- Purpose: let a test load stand in a chair base's hub, and let a hoist lift it out again without taking the base along.
- Datum: the hub's top face. The socket is 50 mm there, narrows 1 in 20, and is open at the bottom 57 mm below.
- Sockets may be up to 0.2 mm wider, depending on the chair maker.
- The load's spindle ends in a pilot of 41.8 mm, 58 mm long, under a shoulder that is flat out to 49 mm. A soft nose under the pilot is 40 mm at its widest.
- Load: 122 kg, straight down, on a base that rolls to and fro.
- After the test it is removed on a bench and used again.
- Forty a year, for dry indoor use.

A 1 in 20 taper holds itself, so it has to stay in the hub while the load leaves. This sleeve carries the taper outside and a plain 42 mm bore inside. The pilot has 0.2 mm of play there, and the nose passes too.

The taper is 52 mm long and ends 5 mm above the hub's lower face. Above it, 6 mm stands proud at 50 mm diameter. A socket 0.2 mm too wide lets the sleeve sink 0.2 x 20 = 4 mm, so the shoulder still rests on the sleeve and not on the hub.

The mouth is chamfered to 44 mm to guide the pilot. The remaining ring carries 1,200 / 365 = 3.3 MPa.

C45 stands being driven out repeatedly, and nickel keeps it from rusting into the hub. Taper and bore are turned in one chucking, so that the spindle stands true.

The model, in build123d:

```python
"""Taper sleeve, upright. z = 0 is its lower end; the hub's top face, the datum, lies at z = 52.

SPINDLE_FOOT_Z and HUB_TOP are heights above the floor; only their difference counts here.
"""

from build123d import *

DOWN = (0, 0, -1)
STANDING = (Align.CENTER, Align.CENTER, Align.MIN)
LEAD_IN = 0.5
SPINDLE_D = 50
SPINDLE_FOOT_Z = 200
TAPER = 1 / 20
TAPER_BORE = 42
TAPER_PROUD = 6
HUB_TOP = 252


def bore(at, along, d, depth, lead_in=LEAD_IN):
    """Cuts a round seat with a chamfered mouth."""
    with Locations(Plane(at, z_dir=along)):
        Cylinder(d / 2, depth, align=STANDING, mode=Mode.SUBTRACT)
        if lead_in:
            Cone(d / 2 + lead_in, d / 2, lead_in, align=STANDING, mode=Mode.SUBTRACT)


def outline(points, plane=Plane.XY):
    with BuildSketch(plane) as sketch:
        with BuildLine():
            Polyline(*points, close=True)
        make_face()
    return sketch.sketch


def turned(points, mode=Mode.ADD):
    """Revolves an outline of (diameter, z) about the z axis."""
    revolve(outline([(d / 2, z) for d, z in points], Plane.XZ), Axis.Z, mode=mode)


TAPER_L = HUB_TOP - SPINDLE_FOOT_Z
TAPER_TIP = SPINDLE_D - TAPER * (TAPER_L - 1)
PILOT_L = TAPER_L + TAPER_PROUD

with BuildPart() as sleeve:
    turned([(0, 0), (TAPER_TIP - 2, 0), (TAPER_TIP, 1), (SPINDLE_D, TAPER_L), (SPINDLE_D, PILOT_L), (0, PILOT_L)])
    bore((0, 0, PILOT_L), DOWN, TAPER_BORE, PILOT_L, 2 * LEAD_IN)

result = sleeve.part
```
